The palm strap of a hand exoskeleton would cut into the skin where it bends round the hand. It needs a cushion.

- The strap is woven tape, 12 mm wide and 1 mm thick.
- It comes in straight and then turns through 67 degrees at a radius of 42 mm, measured at the middle of the tape. The cushion covers this bend and at least 20 mm of the straight run before it.
- The strap pulls with about 25 N.
- The cushion stays on the strap when the strap is opened, yet can be taken off for cleaning without tools.
- The strap's free end is folded back over the cushion.
- It touches skin, and is wiped with disinfectant after each patient.
- 150 a year.

Skin contact and daily disinfectant point to silicone, pressed in a mould to its finished shape.

The pad is a band 2.4 mm thick and 19 mm wide, which reaches 3.5 mm past the strap on each side. Over the bend it spreads the pull to 25 / (42 x 19) = 0.03 MPa. It is moulded to the curve: 22 mm straight, then 75 degrees at 40.3 mm, which is the strap's radius less half of both thicknesses. So it lies flat under the tape and does not spring off. Its last 8 degrees reach past the strap's bend. All its long edges are rounded to 1 mm. So are the edges across its two ends: left square, they would press a line into the hand on the skin side.

Two pairs of soft lugs keep it in place, one near the straight end and one on the bend. Each lug is 7 mm long, leaves 1.2 mm for the 1 mm tape, and hooks 1.2 mm over the tape's edge. They bend aside to let the tape in and out. Their outer corners are rounded, but these lie beside the tape. On the pair on the bend, the folded end meets the top edges that run across the tape, and square ones could catch it: on all four lugs they are rounded to 1 mm as well.

The model, in build123d:

```python
"""Palm pad, as it lies under its strap: Z runs across the tape, and the bend turns about (-7, -78).

Platform, digits, dock, horn and clip are other parts of the exoskeleton; they serve here only to lay out the strap.
"""

import math
from functools import cache
from build123d import *

SURFACE = 14  # the platform's outer face
PIVOT = (-114, 31.5)  # the actuator's rear eye
STRAP_T = 1
PLATE_T, FAN, ROLL, ARCH_R = 3, 5, 7, 60
KNUCKLES = (296, 302, 305, 302)
WING_FROM, WING_HEADING, WING_BEND, WING_R = (146, -11.5), -22, 73, 11  # the bend to the thumb's wing
THUMB_AT = (21, -26)
THUMB_HEADING = -14
DOCK_AT, DOCK_YAW, DOCK_PITCH = (74, 11, 71.5), 10, 3.5  # the brace stands off the long axis to relax the wrist
LEG_BEND_AT = 14
LEG_BEND = 79
LEG_R = 3
LITTLE_AT, LITTLE_HEADING, APEX = 50.5, 2, 211
HORN_Y = -20.5
PALM_W = 12
BAR_D, SEAM_L = 3, 15
CLIP_BAR = 4
CLIP_L = 15
CLIP_SEATS = (0.6, 0.5)  # from the middle of a horn down to the middle of the eye's narrow end
RING_W = 19.5
WRIST_ARC = (-2, 47, -43)
PALM_WEB, PALM_ARC, PALM_KEEPER = (21, -18, 14), (-7, -78, -42), -16
GUARD_T, KEEPER_L, KEEPER_TOP = 2.4, 7, 2.1  # the soft pads, and the lugs that keep them on their straps
PALM_SLOT, PALM_RING = (-37.5, -25), (9, -10)


def polar(r, angle, about=(0, 0)):
    return (about[0] + r * math.cos(math.radians(angle)), about[1] + r * math.sin(math.radians(angle)))


def bearing(a, b):
    return math.degrees(math.atan2(b[1] - a[1], b[0] - a[0]))


def turned(point, angle):
    return polar(math.hypot(*point[:2]), bearing((0, 0), point) + angle) + tuple(point[2:])


def runs(circles, closed=True):
    """The straight runs (start, end, heading) of a belt round circles (x, y, r); it turns left on a positive r."""
    out = []
    for a, b in zip(circles, [*circles[1:], *circles[:closed]]):
        way = bearing(a, b) - math.degrees(math.asin((b[2] - a[2]) / math.dist(a[:2], b[:2])))
        out.append((polar(a[2], way - 90, a), polar(b[2], way - 90, b), way))
    return out


def wrap(r, way_in, way_out):
    """The angle through which a belt lies on a circle."""
    return (way_out - way_in) % 360 if r > 0 else -((way_in - way_out) % 360)


def belt_edges(circles, closed=True):
    lines, edges = runs(circles, closed), []
    for k, (start, end, way) in enumerate(lines):
        if circles[k][2] and (closed or k):
            before = lines[k - 1]
            middle = polar(circles[k][2], before[2] + wrap(circles[k][2], before[2], way) / 2 - 90, circles[k])
            edges.append(Edge.make_three_point_arc(before[1], middle, start))
        edges.append(Edge.make_line(start, end))
    return edges


def belt(*circles):
    """The face inside a belt that runs anticlockwise round circles."""
    return Face(Wire(belt_edges(circles)))


def corners(points, closed=True):
    """The circles that round a polygon's corners (x, y, radius)."""
    out = []
    for k, p in enumerate(points):
        if len(p) < 3 or not closed and k in (0, len(points) - 1):
            out.append((*p[:2], 0))
            continue
        way = bearing(points[k - 1], p)
        turn = (bearing(p, points[(k + 1) % len(points)]) - way + 180) % 360 - 180
        out.append((*polar(p[2] / math.cos(math.radians(turn / 2)), way + turn / 2 + math.copysign(90, turn), p), math.copysign(p[2], turn)))
    return out


def rounded(*points):
    """A polygon with rounded corners."""
    area = sum(a[0] * b[1] - a[1] * b[0] for a, b in zip(points, points[1:] + points[:1]))
    return belt(*corners(points if area > 0 else points[::-1]))


def ribbon(circles, thick):
    """The section of a strap whose middle runs along an open belt."""
    lines, sides = runs(circles, False), []
    for side in (thick / 2, -thick / 2):
        first, last = polar(side, lines[0][2] - 90, circles[0]), polar(side, lines[-1][2] - 90, circles[-1])
        sides.append((belt_edges([(*first, 0), *[(x, y, r + side) for x, y, r in circles[1:-1]], (*last, 0)], False), first, last))
    (right, a, b), (left, c, d) = sides
    face = Face(Wire([*right, Edge.make_line(b, d), *left, Edge.make_line(c, a)]))
    return face if face.normal_at().Z > 0 else -face


def k_factor(r, t):
    return 0.38 if r <= t else 0.43 if r <= 3 * t else 0.5


def allowance(crease, t):
    return math.radians(abs(crease[2])) * (crease[3] + k_factor(crease[3], t) * t)


def fold(crease, t, share=1.0):
    """How a crease (point, heading, angle, inner radius) moves the sheet on its right; a positive angle folds up."""
    at, heading, angle, r = crease
    line, width, axis = Pos(*at) * Rot(0, 0, heading), allowance(crease, t), t + r if angle > 0 else -r
    return line * Pos(0, width / 2, axis) * Rot(-angle * share, 0, 0) * Pos(0, width * (share - 0.5), -axis) * line.inverse()


DOCK = Pos(*DOCK_AT) * Rot(0, 0, DOCK_YAW) * Rot(0, -DOCK_PITCH, 0)
LEG_CREASE = ((0, LEG_BEND_AT), 180, LEG_BEND, LEG_R)
LEG = fold(LEG_CREASE, PLATE_T)
LEG_TO_FLAT = Pos(0, LITTLE_AT) * Rot(180, 0, 0) * Rot(0, 0, LITTLE_HEADING) * Pos(-APEX, 0)
PLATFORM = DOCK * LEG * LEG_TO_FLAT
WING_LINE = Pos(*turned(WING_FROM, -3 * FAN)) * Rot(0, 0, WING_HEADING)
CREASES = [((0, 0), -FAN * (k + 0.5), -ROLL, ARCH_R) for k in range(3)] + [(turned(WING_FROM, -3 * FAN), WING_HEADING, -WING_BEND, WING_R)]
FACETS = [Location()]
for crease in CREASES:
    FACETS.append(FACETS[-1] * fold(crease, PLATE_T))
THUMB_FLAT = WING_LINE * Pos(*THUMB_AT) * Rot(0, 0, THUMB_HEADING) * Pos(-PIVOT[0], 0)
KNUCKLE_FLAT = [Rot(0, 0, -FAN * k) * Pos(KNUCKLES[k], 0) for k in range(4)] + [THUMB_FLAT]
SEATS = [FACETS[k] * KNUCKLE_FLAT[k] * Pos(0, 0, PLATE_T - SURFACE) * Rot(90, 0, 0) for k in range(5)]  # the digits on the platform
FRAMES = [PLATFORM * seat for seat in SEATS]
WRIST_BAND = DOCK * Pos(-24.5, 0, 0) * Rot(0, 0, -9) * Rot(0, -13, 0) * Location(Plane((0, 0, 0), x_dir=(0, -1, 0), z_dir=(-1, 0, 0)))
PALM_BAND = FRAMES[4] * Pos(*PALM_RING, PALM_SLOT[1]) * Rot(0, 0, -38) * Rot(0, -90, 0)


def horn(band):
    """Where a strap's plane meets the foot's horn, in the dock's frame; X points outward."""
    plane = Plane(DOCK.inverse() * band)
    return Pos(plane.intersect(Axis((0, HORN_Y, PLATE_T / 2), (1, 0, 0)))) * Rot(0, 0, bearing((0, 0), tuple(plane.x_dir)))


HORNS = [horn(WRIST_BAND), horn(PALM_BAND)]
BAR_WRAP, CLIP_WRAP, LAP = (BAR_D + STRAP_T) / 2 + 0.05, (CLIP_BAR + STRAP_T) / 2 + 0.05, STRAP_T + 0.05


def clip_place(k, frame, arc):
    """A clip hangs on its horn, in line with its strap; in the strap's plane."""
    neck = tuple((frame.inverse() * DOCK * HORNS[k]).position)[:2]
    way = runs([arc, (*neck, CLIP_WRAP)], False)[0][2]
    return Pos(*polar(CLIP_SEATS[k], way, neck)) * Rot(0, 0, way + 90)


def seam(bar, back, out):
    """An end that is folded back round a bar, and sewn down on its strap."""
    at = lambda along, off: polar(off + LAP - bar[2], out, polar(along, back, bar))
    return [(*at(6.5, 3), -3), (*at(SEAM_L, 0), 0)]


def run_out(arc, r, angle, way):
    """The free end of what follows a strap's bow at that radius."""
    return (*polar(1.5, angle + way, polar(r, angle, arc)), 0)


def palm_path():
    """Sewn to its ring; it is drawn through the clip, back over the lower keeper, and closes on itself by hook and loop."""
    top, bar, r = (RING_W / 2, 0, BAR_WRAP), (*tuple((CLIPS[1] * Pos(0, CLIP_L)).position)[:2], CLIP_WRAP), LAP - PALM_ARC[2]
    way = runs([top, PALM_WEB], False)[0][2]
    over, down = (*polar(r + KEEPER_TOP - 11.8, PALM_KEEPER, PALM_ARC), 12), (*polar(r + 3.03, PALM_KEEPER + 12, PALM_ARC), -3)
    return [*seam(top, way, way + 90)[::-1], top, PALM_WEB, PALM_ARC, bar, over, down, (*PALM_ARC[:2], r), run_out(PALM_ARC, r, 33, 90)]


CLIPS = [clip_place(0, WRIST_BAND, WRIST_ARC), clip_place(1, PALM_BAND, PALM_ARC)]
PALM_PATH = palm_path()


def guard_path(path, arc, before, end):
    """The middle of a pad under a strap, from so far before its bow round to that angle."""
    _, start, way = runs(path[path.index(arc) - 1:], False)[0]
    under = (STRAP_T + GUARD_T) / 2
    return [(*polar(under, way - 90, polar(-before, way, start)), 0), (*arc[:2], arc[2] + under), run_out(arc, -arc[2] - under, end, -90)]


PALM_GUARD = guard_path(PALM_PATH, PALM_ARC, 22, -42)


def keeper(section, strap):
    """A lug along Y; its top is rounded where the folded end could catch, and its lip over the tape stays full."""
    with BuildPart() as lug:
        extrude(Plane.XZ * section, KEEPER_L / 2, both=True)
        fillet([edge for edge in lug.edges().group_by(Axis.X)[-1] if abs(edge.center().Z) > strap / 2], 1)
    return lug.part


def band_pad(path, width, strap, keepers):
    """A soft guard with lugs that reach over the strap's edges; keepers: places on its middle, X outward."""
    face, top = GUARD_T / 2, (GUARD_T + STRAP_T) / 2 + KEEPER_TOP
    with BuildPart() as pad:
        extrude(ribbon(path, GUARD_T), width / 2, both=True)
        # the edges across the two ends, which would press into the skin; not the seams where the bend begins and ends
        across = [edge for edge in pad.edges().filter_by(Axis.Z) if min(math.dist(tuple(edge.center())[:2], end[:2]) for end in (path[0], path[-1])) < GUARD_T / 2 + 0.1]
        fillet([*pad.faces().filter_by(Axis.Z).edges(), *across], 1)
        for place in keepers:
            for side in (1, -1):
                lug = rounded((0.2, side * (strap / 2 + 0.4)), (0.2, side * (width / 2 - 0.2)), (top, side * (width / 2 - 0.2)), (top, side * (strap / 2 - 1.2)),
                              (face + STRAP_T + 0.2, side * (strap / 2 - 1.2)), (face + STRAP_T + 0.2, side * (strap / 2 + 0.4)))
                add(place * keeper(lug, strap))
    return pad.part


def on_bow(path, angle):
    return Pos(*polar(-path[1][2], angle, path[1])) * Rot(0, 0, angle)


@cache
def make_palm_pad():
    start, _, way = runs(PALM_GUARD, False)[0]
    return band_pad(PALM_GUARD, 19, PALM_W, [Pos(*polar(KEEPER_L, way, start)) * Rot(0, 0, way + 90), on_bow(PALM_GUARD, PALM_KEEPER)])


result = make_palm_pad()
```
